- Carries 200 N m from a clutch's driving teeth to a slotted plate, while free to slide 1.3 mm.
- Datum: its tooth tips; heights count away from the driving teeth.
- Driving ring: 120 vee teeth, flanks 30° to the axis, 89 to 95 mm diameter, overlapping by 0.9 mm when seated.
- Armature: 84.06 mm seat up to 10.6 mm, with an 87 mm flange whose back is at 2 mm. The magnet pulls it toward the driving teeth with 2.6 kN, out of this ring.
- Plate when released: 10.6 to 18.6 mm, with six open slots every 60°, 12 mm wide, floors 41 mm from the axis. The armature, not this ring, must stop against it. A gear lies behind it.
- Play in the slots: at most 0.3°.
- Oiled; 1,500 a year.

Torque goes straight from teeth to slots, so I make both in one piece of C45, turned from tube. The teeth are milled on a 2 mm rim and induction hardened; the lugs stay soft and tough.

Six lugs, 11.85 mm wide, leave 0.15 mm of play, or 0.18° at the rim. Each carries 200 / (6 x 0.0444) = 750 N. They end at 17.6 mm, 1 mm short of the gear, and with the teeth seated 5.7 mm still lies in the slot: about 24 MPa. Their roots have a 0.4 mm radius.

Between the lugs the ring ends at 10.3 mm, 0.3 mm under the plate, so the armature lands first. The 84 mm bore is ground for a press fit. Since the pull tries to draw the armature out, three 4 mm holes take pins, at 2,600 / (3 x 12.6) = 69 MPa in shear.

The part in FreeCAD (millimetres):

```python
"""Moving tooth ring.

The tips lie at z = 0 and the lugs point down, so a height in the brief is -z here.
The constants that end in _Z count up from the magnet's rear face instead, toward the plate.
"""

from math import radians, sqrt, tan

import FreeCAD as App
import Part
from FreeCAD import Vector

OUTSIDE_D = 95
EDGE = 0.3  # broken edges
LEAD_IN = 0.5
ROOT_R = 0.5  # inside corners of the tooth rings
RING_BORE = 84  # of both tooth rings
TEETH = 120
MESH_DEPTH = 0.9  # the pitch plane lies half of this under the tips
FLANK_ANGLE = 30  # to the axis; lets go under any load up to a friction of 0.26 on teeth and lugs
RIM_BORE, RIM_H = 89, 2  # raised rim that carries the teeth, so that the cutter runs out
TIP_GAP = 0.4  # released, as set by the machine's spacer and shims
PLATE_T = 8
LUGS = 6
SLOT_W = 12
ARMATURE_T = 10
FIXED_TIPS_Z = 26
PLATE_Z = 37
MOVING_TIPS_Z = FIXED_TIPS_Z + TIP_GAP
ARMATURE_Z = PLATE_Z - ARMATURE_T
RING_CLEAR = 0.3  # under the plate, so that the armature, not its ring, meets the back stop
LUG_DROP, LUG_PLAY = 1, 0.15  # the lugs end short of the gear, and slide even if one side of the armature drops first
MOVING_H = PLATE_Z - RING_CLEAR - MOVING_TIPS_Z
LUG_END = PLATE_Z + PLATE_T - LUG_DROP - MOVING_TIPS_Z
LUG_W = SLOT_W - LUG_PLAY
LUG_R = 0.4  # at the lugs' roots
RING_PINS, RING_PIN_D, RING_PIN_L = 3, 4, 12
RING_PIN_SINK = 4.6  # countersunk mouth
RING_PIN_Z = ARMATURE_Z + ARMATURE_T / 2


def around(tool, count):
    """Evenly spaced copies of a solid about the z axis, the first in place."""
    return [tool.rotated(Vector(0, 0, 0), Vector(0, 0, 1), 360 * i / count) for i in range(count)]


def root_depth(radius):
    """Of a tooth space, under the tips. It deepens outward, so that tooth and space are equally wide all over the pitch plane."""
    return MESH_DEPTH / 2 + radius * tan(radians(360 / TEETH / 4)) / tan(radians(FLANK_ANGLE))


def tooth_space():
    # The root is as sharp as the cutter's point, where a double-angle cutter would round it
    inner, outer = (Vector(radius, 0, -root_depth(radius)) for radius in (RIM_BORE / 2 - ROOT_R, OUTSIDE_D / 2 + ROOT_R))
    mouth = RIM_H * tan(radians(FLANK_ANGLE))
    profile = Part.makePolygon(
        [inner, inner + Vector(0, mouth, RIM_H), inner + Vector(0, -mouth, RIM_H), inner]
    )
    return Part.Face(profile).extrude(outer - inner)


outline = Part.makePolygon(
    [
        Vector(RIM_BORE / 2 - ROOT_R, 0, -RIM_H),
        Vector(RING_BORE / 2 + LEAD_IN, 0, -RIM_H),
        Vector(RING_BORE / 2, 0, -RIM_H - LEAD_IN),
        Vector(RING_BORE / 2, 0, -LUG_END),
        Vector(OUTSIDE_D / 2 - EDGE, 0, -LUG_END),
        Vector(OUTSIDE_D / 2, 0, -LUG_END + EDGE),
        Vector(OUTSIDE_D / 2, 0, 0),
        Vector(RIM_BORE / 2, 0, 0),
        Vector(RIM_BORE / 2, 0, -RIM_H + ROOT_R),
    ]
)
root_center = Vector(RIM_BORE / 2 - ROOT_R, 0, -RIM_H + ROOT_R)
root_arc = Part.Arc(
    root_center + Vector(ROOT_R, 0, 0),
    root_center + Vector(ROOT_R * sqrt(0.5), 0, -ROOT_R * sqrt(0.5)),
    root_center + Vector(0, 0, -ROOT_R),
).toShape()
blank = Part.Face(Part.Wire(outline.Edges + [root_arc])).revolve(Vector(0, 0, 0), Vector(0, 0, 1), 360)

# the rim goes, but for the lugs
lug = Part.makeBox(
    2 * LUG_W, LUG_W, PLATE_T, Vector(OUTSIDE_D / 2 - LUG_W, -LUG_W / 2, -MOVING_H - PLATE_T)
)
lug_gaps = Part.makeCylinder(OUTSIDE_D, PLATE_T, Vector(0, 0, -MOVING_H - PLATE_T)).cut(around(lug, LUGS))

pin_mouth = Vector(OUTSIDE_D / 2, 0, MOVING_TIPS_Z - RING_PIN_Z)
pin_profile = Part.makePolygon(
    [
        pin_mouth,
        pin_mouth + Vector(0, 0, RING_PIN_SINK / 2),
        pin_mouth + Vector(-(RING_PIN_SINK - RING_PIN_D) / 2, 0, RING_PIN_D / 2),
        pin_mouth + Vector(-RING_PIN_L, 0, RING_PIN_D / 2),
        pin_mouth + Vector(-RING_PIN_L, 0, 0),
        pin_mouth,
    ]
)
pin_hole = Part.Face(pin_profile).revolve(pin_mouth, Vector(1, 0, 0), 360)

moving = blank.cut(lug_gaps).removeSplitter()
lug_roots = [
    edge
    for edge in moving.Edges
    if isinstance(edge.Curve, Part.Line) and abs(edge.CenterOfMass.z + MOVING_H) < 1e-4
]
moving = moving.makeFillet(LUG_R, lug_roots)
moving = moving.cut(around(pin_hole, RING_PINS))
moving = moving.cut(around(tooth_space(), TEETH))

result = moving.removeSplitter()
Part.show(result)
```
